Lower half of a palm-sized quadcopter: it carries everything and lands on the floor. Datum: craft centre on the flat seam, nose −y, z up, mm.
- Upper half: outline of four R15 arcs centred 25.4 out on the axes, R4.95 pods at (±17.5, ±17.5). Hold down a lug outside each pod: tip R5.6, 3.7 wide, top z 1.1 at R5.3.
- Motors: Ø6.0 cans on pod axes, feet z −5.2, leads leaving inward below.
- Circuit board: 0.8 thick, top z 0, with an R3.75 ring round each motor. Screws Ø1.2, heads Ø2.3, 15.3 out on the diagonals.
- Cell: 17 x 17 x 8, top z −3.4.
- Camera: on the seam, 5 square at y −9.4, Ø4.4 barrel to −13.4.
- Tail: switch knob and 5.5 wide board tongue, down to z −1.9.
- Left rim: guide an 11 wide card up to z 1.5.
Wall bumps put 2.6 N into one pod, through a guard whose two pegs lie on the pod's rim and the board's ring, 6.1 apart astride the lug. 200,000 yearly; moulds without slides, walls from 0.9.

The camera and switch openings can break through the seam, so a straight-pull mould will do. I injection mould the shell in ABS with a general wall of 1.0 mm.

The cell sets the depth. Its box reaches z −12.4, and the feet stand at −14.5, which leaves 2.1 mm under the belly. Each leg is hollow below the motor and slotted into two ribbed prongs. Above them a ledge carries the can, and three ribs on a 5.91 mm circle grip it without needing a precise bore. A duct on the inner side takes the leads.

Screw bosses end at z −0.8 and carry the board, with the heads recessed from below.

A loop 0.9 mm thick on each pod catches the lug by 0.3 mm. The rim is notched 1.9 mm deep behind its posts to give them length to bend. The mould forms the loop's window from below. Two ramps on the left rim rise to z 1.1 and steer the card upward.

The model, in CadQuery:

```python
"""Lower shell."""

from math import cos, radians, sin, sqrt, tan
import cadquery as cq

SEAM = 14.5  # above the feet
SPACING = 35  # from motor to motor
ARM = SPACING / sqrt(2)
WALL = 1.0
DRAFT = 1  # degrees
PLAY = 0.25  # between moulded faces and what they only pass or guide
FLANK_R, WAIST = 15, 10.4  # each flank is an arc; half the width between two of them
FLANK_AT = WAIST + FLANK_R
POD_R = 4.95
LUG_AT = 3.4
LUG_R = 2.2
LUG_H = 1.1
CATCH = 0.3
BROW_X = 10.8
CARD_THROAT_X = 9.5
NOSE_STEPS = [(8.4, 11.5, 3.95), (7.6, 12.1, 3.7)]  # width, reach, height
BARREL_R = 3.55
BARREL_Y = 14.4
LENS_OPENING = 3.4
TRAY_DEPTH, TRAY_EDGE = 3.5, 0.5
BOX_W, BOX_L, BOX_DEPTH, BOX_CORNER, BOX_EDGE = 20.6, 20, 12.4, 1.4, 0.5
BOX_SLOT_W, BOX_SLOT_PITCH, BOX_SLOT_TOP, BOX_SLOT_BACK = 2.9, 7.7, -6.0, 2.2
VENT_R, VENT_W, VENT_ARC = 4.6, 1.5, 50
LEG_R, LEG_TOP, FOOT_R = 4.0, -4.5, 3.7
PRONG_RIB_W, PRONG_RIB_R = 1.4, 0.8  # inside each prong
LEG_SLOT_W, LEG_SLOT_TOP = 2.8, -6.7
PRONG = [(-2.4, LEG_SLOT_TOP), (-1.6, -SEAM), (1.5, -SEAM), (3.9, -7.6)]
DUCT_W, DUCT_REACH, DUCT_DEPTH = 3.4, 6.1, 6.7  # covers the motor's leads
LOOP_T, LOOP_W, LOOP_TOP, LOOP_FOOT, LOOP_WINDOW_W, LOOP_CORNER = 0.9, 5.9, 2.2, -2.5, 3.8, 0.8
LOOP_R0 = LUG_AT + LUG_R - CATCH
LOOP_R1 = LOOP_R0 + LOOP_T
LOOP_DRAFT, LOOP_LEAD, LOOP_ROOT_R = 0.04, 0.5, 0.45  # over a post's height; on the bar; inside a post's root
LOOP_ROOT = -1.9  # the bowl is notched behind each post down to here, so the loop opens with 3 N: 1.3% strain, 2.5% in the root
RAMP_Y, RAMP_W, RAMP_TOP = 3.8, 0.9, 1.1  # two ramps on the sill lift the card to its socket
SCREW_AT = 15.3
SCREW_SEAT = -1.8
SCREW_CLEAR = 1.4
SCREW_RECESS = 2.6
BOSS_D = 2.8
MOTOR_D = 6
MOTOR_L = 12
MOTOR_TOP = 6.8
MOTOR_FOOT = MOTOR_TOP - MOTOR_L
MOTOR_BORE = 6.1
MOTOR_GRIP = 0.09
CRUSH_RIB_R = 0.5
LEDGE_R = 2.0
RING_SEAT_R, RING_SEAT_W, RING_SEAT_ANGLE = 3.4, 0.9, 100  # two ribs under the board's ring, where the guard's pegs bear on it
BOARD_T = 0.8
BOARD_TOP = 0
BOARD_Z = BOARD_TOP - BOARD_T
TONGUE_W = 5.5
CAMERA_W, CAMERA_BASE, CAMERA_BACK, CAMERA_BARREL_D = 5, 1.3, 9.4, 4.4
SWITCH = (6.7, 2.6, 1.4)
KNOB_H = 0.8
PODS = [cq.Location((0, 0, 0), (0, 0, 1), angle) * cq.Location((ARM, 0, 0)) for angle in (-45, -135, 135, 45)]  # front left, front right, rear right, rear left
SCREWS = [pod * cq.Location((SCREW_AT - ARM, 0, 0)) for pod in PODS]
FLANKS = [(0, FLANK_AT), (0, -FLANK_AT), (FLANK_AT, 0), (-FLANK_AT, 0)]


def copies(part, places):
    """The part at each of the places"""
    return cq.Workplane("XY").pushPoints(places).eachpoint(lambda place: part.val().moved(place))


def rounded_rectangle(width, length, corner):
    return cq.Sketch().rect(width, length).vertices().fillet(corner)


def rounded_polygon(points, corner, radius):
    """A polygon with one of its corners rounded"""
    return (
        cq.Sketch()
        .polygon([*points, points[0]])
        .vertices(cq.selectors.NearestToPointSelector((*corner, 0)))
        .fillet(radius)
    )


def crush_ribs(length):
    """Three ribs that stand on a bore's floor, each with a lead-in on top"""
    rib = (
        cq.Workplane("XZ")
        .polyline([(0, 0), (CRUSH_RIB_R, 0), (CRUSH_RIB_R, length), (0.1, length + 0.8), (0, length + 0.8)])
        .close()
        .revolve()
    )
    return (
        cq.Workplane("XY")
        .polarArray((MOTOR_D - MOTOR_GRIP) / 2 + CRUSH_RIB_R, 0, 360, 3)
        .eachpoint(lambda place: rib.val().moved(place))
    )


def nose(side):
    """Half of the camera's stepped block and round barrel, above the seam (1) or below it (-1)."""
    rim = (BARREL_R, 0.3 - BARREL_Y)
    barrel = rounded_polygon(
        [(0, -BOX_L / 2), (BARREL_R, -BOX_L / 2), rim, (LENS_OPENING / 2, -BARREL_Y), (0, -BARREL_Y)], rim, 0.35
    )
    half = cq.Workplane("XY").placeSketch(barrel).revolve(-180 * side)
    for width, reach, height in NOSE_STEPS:
        length = reach - WAIST + 2
        half = half.union(
            cq.Workplane("XY", origin=(0, length / 2 - reach, 0))
            .placeSketch(rounded_rectangle(width, length, 0.5))
            .extrude(side * height, taper=2 * DRAFT)
        )
    return half


def camera_pocket():
    """The room for the camera, half in each shell."""
    base = (
        cq.Workplane("XY")
        .box(CAMERA_W + 1.4, 3, CAMERA_W + PLAY, centered=(True, False, True))
        .translate((0, -CAMERA_BACK - CAMERA_BASE - PLAY / 2, 0))
    )
    back = (0, -CAMERA_BACK, 0)
    barrel = cq.Workplane("XZ", origin=back).circle((CAMERA_BARREL_D + PLAY) / 2).extrude(BARREL_Y - WALL - CAMERA_BACK)
    opening = cq.Workplane("XZ", origin=back).circle(LENS_OPENING / 2).extrude(BARREL_Y)
    return base.union(barrel).union(opening)


def tray(wall=0.0):
    """The lower shell's X with its drafted flanks, or the room inside a wall."""
    depth, lean = TRAY_DEPTH - wall, (TRAY_DEPTH - wall) * tan(radians((1.5 if wall else 3) * DRAFT))
    r = FLANK_R + wall
    edge = (r + lean, -depth)
    profile = rounded_polygon(
        [(0, 0), (0, -depth - 1), (r + 2, -depth - 1), (r + 2, -depth), edge, (r, 0)], edge, 0.25 if wall else TRAY_EDGE
    )
    flank = cq.Workplane("XZ").placeSketch(profile).revolve()
    return cq.Workplane("XY").circle(ARM - 2.5).extrude(-depth).cut(copies(flank, FLANKS))


def battery_box(wall=0.0):
    return (
        cq.Workplane("XY", origin=(0, 0, -1.5))
        .placeSketch(rounded_rectangle(BOX_W - 2 * wall, BOX_L - 2 * wall, BOX_CORNER - wall))
        .extrude(1.5 + wall - BOX_DEPTH, taper=DRAFT)
        .faces("<Z")
        .edges()
        .fillet(0.2 if wall else BOX_EDGE)
    )


def loop_gap():
    """The room inside a loop, with the bar's lead-in, the posts' draft and the radius at their root."""
    root = (LOOP_R0 - LOOP_DRAFT, LOOP_ROOT)
    profile = rounded_polygon(
        [(RING_SEAT_R, LOOP_ROOT), root, (LOOP_R0, LOOP_TOP - LOOP_LEAD), (LOOP_R0 + CATCH, LOOP_TOP), (RING_SEAT_R, LOOP_TOP)],
        root,
        LOOP_ROOT_R,
    )
    return cq.Workplane("XZ").placeSketch(profile).revolve()


def loop_reliefs():
    """The notches in the bowl that free a loop's two posts"""
    height = 0.1 - LOOP_ROOT
    notches = (
        cq.Sketch()
        .push([(side * (LOOP_W + LOOP_WINDOW_W) / 4, -height / 2) for side in (1, -1)])
        .trapezoid((LOOP_W - LOOP_WINDOW_W) / 2 + 3 * LOOP_DRAFT, height, 90 - DRAFT, angle=180)
    )
    return cq.Workplane("YZ").placeSketch(notches).extrude(LOOP_R1).intersect(loop_gap())


def leg():
    """The bowl under a pod with its leg of two ribbed prongs, the duct for the leads and the loop that catches the top shell."""
    neck = (LEG_R + 0.15, LEG_TOP + 0.3)
    middle = cq.Edge.makeTangentArc(cq.Vector(POD_R, 0), cq.Vector(-0.02, -1), cq.Vector(*neck)).positionAt(0.5)
    part = (
        cq.Workplane("XZ")
        .moveTo(POD_R, 0)
        .threePointArc((middle.x, middle.y), neck)
        .polyline(
            [(LEG_R, LEG_TOP), (FOOT_R, -SEAM), (FOOT_R - WALL + 0.05, -SEAM),
             (FOOT_R - WALL - 0.03, MOTOR_FOOT - WALL), (0, MOTOR_FOOT - WALL), (0, 0)],
            includeCurrent=True,
        )
        .close()
        .revolve()
        .faces("<Z")
        .edges(cq.selectors.RadiusNthSelector(-1))
        .fillet(0.4)
    )
    beside_prongs = (
        cq.Workplane("XZ")
        .polyline([(-POD_R, LEG_SLOT_TOP), (-POD_R, -SEAM - 1), (PRONG[1][0], -SEAM - 1), PRONG[1], PRONG[0]])
        .close()
        .polyline([PRONG[3], PRONG[2], (PRONG[2][0], -SEAM - 1), (POD_R, -SEAM - 1), (POD_R, PRONG[3][1])])
        .close()
        .extrude(POD_R, both=True)
    )
    slot = (
        cq.Workplane("YZ", origin=(0, 0, LEG_SLOT_TOP - 8 / 2))
        .placeSketch(cq.Sketch().trapezoid(LEG_SLOT_W + 0.4, 8, 90 - 1.5 * DRAFT))
        .extrude(POD_R)
    )
    part = part.cut(beside_prongs).cut(slot)

    rib_back = FOOT_R - WALL / 2
    sections = [
        cq.Sketch().rect(width, rib_back - reach).moved(cq.Location((0, (rib_back + reach) / 2, z)))
        for z, width, reach in ((MOTOR_FOOT - WALL, PRONG_RIB_W, PRONG_RIB_R), (-SEAM, PRONG_RIB_W - 0.25, FOOT_R - 1.6))
    ]
    rib = cq.Workplane("XY").placeSketch(*sections).loft()
    part = part.union(rib).union(rib.mirror("XZ"))

    duct = (
        cq.Workplane("XY", origin=(-(DUCT_REACH + LEDGE_R) / 2, 0, 0.3 - TRAY_DEPTH))
        .placeSketch(rounded_rectangle(DUCT_REACH - LEDGE_R, DUCT_W, 0.7))
        .extrude(TRAY_DEPTH - 0.3 - DUCT_DEPTH, taper=DRAFT)
    )
    part = part.union(duct)

    root = POD_R - 0.7
    outline = (
        cq.Workplane("YZ", origin=(0, 0, LOOP_TOP + 0.05 - 8 / 2))
        .placeSketch(rounded_rectangle(LOOP_W, 8, LOOP_CORNER))
        .extrude(2 * LOOP_R1)
    )
    window = cq.Workplane("XY", origin=(0, 0, LUG_H)).rect(4 * LOOP_R1, LOOP_WINDOW_W).extrude(-8)
    loop = (
        cq.Workplane("XZ")
        .polyline([(root, LOOP_FOOT - 0.7), (LOOP_R1 - 0.3, LOOP_FOOT), (LOOP_R1 - LOOP_DRAFT, LOOP_ROOT), (LOOP_R1, 0),
                   (LOOP_R1 - LOOP_DRAFT / 2, LOOP_TOP - 0.2), (LOOP_R1 - 0.2, LOOP_TOP), (root, LOOP_TOP)])
        .close()
        .revolve()
        .cut(loop_gap())
        .intersect(outline)
        .cut(window)
    )
    return part.union(loop)


def leg_room():
    """Inside the bowl: room for the board's ring, the motor's lead-in, bore and ledge, and the way for its leads."""
    bore, under_ring = MOTOR_BORE / 2, (POD_R - WALL - 0.02, BOARD_Z - PLAY)
    room = (
        cq.Workplane("XZ")
        .polyline([(POD_R - WALL, 0), under_ring, (bore + 0.3, LEG_TOP + 1.4), (bore + 0.03, LEG_TOP + 0.8), (bore, MOTOR_FOOT), (LEDGE_R, MOTOR_FOOT),
                   (LEDGE_R - 0.05, MOTOR_FOOT - WALL), (0, MOTOR_FOOT - WALL), (0, 0)])
        .close()
        .revolve()
    )
    length = DUCT_REACH - WALL - 1
    leads = (
        cq.Workplane("XY", origin=(WALL - DUCT_REACH + length / 2, 0, -1))
        .placeSketch(rounded_rectangle(length, DUCT_W - 2 * WALL + 0.1, 0.3))
        .extrude(1.95 - DUCT_DEPTH, taper=DRAFT)
    )
    room = room.union(leads).cut(crush_ribs(1.4).translate((0, 0, MOTOR_FOOT)))
    seat = (
        cq.Workplane("XY", origin=(RING_SEAT_R + WALL / 2, 0, BOARD_Z))
        .rect(WALL, RING_SEAT_W)
        .extrude(-TRAY_DEPTH)
    )
    for side in (1, -1):
        room = room.cut(seat.rotate((0, 0, 0), (0, 0, 1), side * RING_SEAT_ANGLE))
    return room.union(loop_reliefs())


def switch_window():
    """The notch in the tail for the switch's knob and the board's tongue"""
    return (
        cq.Workplane("XY", origin=(0, WAIST, 0))
        .rect(TONGUE_W + 2 * PLAY, 4)
        .extrude(-(SWITCH[2] / 2 + KNOB_H / 2 + PLAY - BOARD_Z))
    )


def make_lower_shell():
    shell = tray().union(battery_box()).union(nose(-1)).union(copies(leg(), PODS))
    # hollow
    shell = shell.cut(tray(WALL)).cut(battery_box(WALL)).cut(camera_pocket()).cut(copies(leg_room(), PODS))
    # screw bosses, which carry the flight board
    boss_h = TRAY_DEPTH + BOARD_Z - 0.8
    boss = cq.Workplane(
        obj=cq.Solid.makeCone(SCREW_RECESS / 2 + 1.15, BOSS_D / 2 + 0.2, boss_h, cq.Vector(0, 0, BOARD_Z - boss_h))
    )
    clearance = cq.Workplane("XY", origin=(0, 0, BOARD_Z)).pushPoints(SCREWS).circle(SCREW_CLEAR / 2).extrude(-TRAY_DEPTH)
    recess = cq.Workplane("XY", origin=(0, 0, SCREW_SEAT)).pushPoints(SCREWS).circle(SCREW_RECESS / 2).extrude(-TRAY_DEPTH)
    shell = shell.union(copies(boss, SCREWS)).cut(clearance).cut(recess)
    # ramps for the card, each on a rib down the wall
    sill, floor = WAIST - WALL / 4, WALL / 2 - TRAY_DEPTH
    for side in (1, -1):
        shell = shell.union(
            cq.Workplane("XZ", origin=(0, side * RAMP_Y, 0))
            .polyline([(CARD_THROAT_X - 0.05, floor), (sill, floor), (sill, 0), (BROW_X - 0.05, 0), (CARD_THROAT_X + 0.1, RAMP_TOP), (CARD_THROAT_X, RAMP_TOP)])
            .close()
            .extrude(RAMP_W / 2, both=True)
        )
    # slots in the front of the battery box
    slots = (
        cq.Sketch()
        .push([(side * BOX_SLOT_PITCH / 2, BOX_SLOT_TOP - 7 / 2) for side in (1, -1)])
        .trapezoid(BOX_SLOT_W + 0.15, 7, 90 - DRAFT)
    )
    shell = shell.cut(
        cq.Workplane("XZ", origin=(0, BOX_SLOT_BACK - BOX_L / 2, 0)).placeSketch(slots).extrude(BOX_SLOT_BACK + 1)
    )
    # vents in its floor
    inner, outer = VENT_R - VENT_W / 2, VENT_R + VENT_W / 2
    x, y = cos(radians(VENT_ARC / 2)), sin(radians(VENT_ARC / 2))
    vent = (
        cq.Workplane("XY", origin=(0, 0, -BOX_DEPTH))
        .moveTo(outer * x, -outer * y)
        .threePointArc((outer, 0), (outer * x, outer * y))
        .tangentArcPoint((inner * x, inner * y), relative=False)
        .threePointArc((inner, 0), (inner * x, -inner * y))
        .tangentArcPoint((outer * x, -outer * y), relative=False)
        .close()
        .extrude(2 * WALL)
    )
    for angle in (45, 135, 225, 315):
        shell = shell.cut(vent.rotate((0, 0, 0), (0, 0, 1), angle))
    return shell.cut(switch_window())


result = make_lower_shell()
```
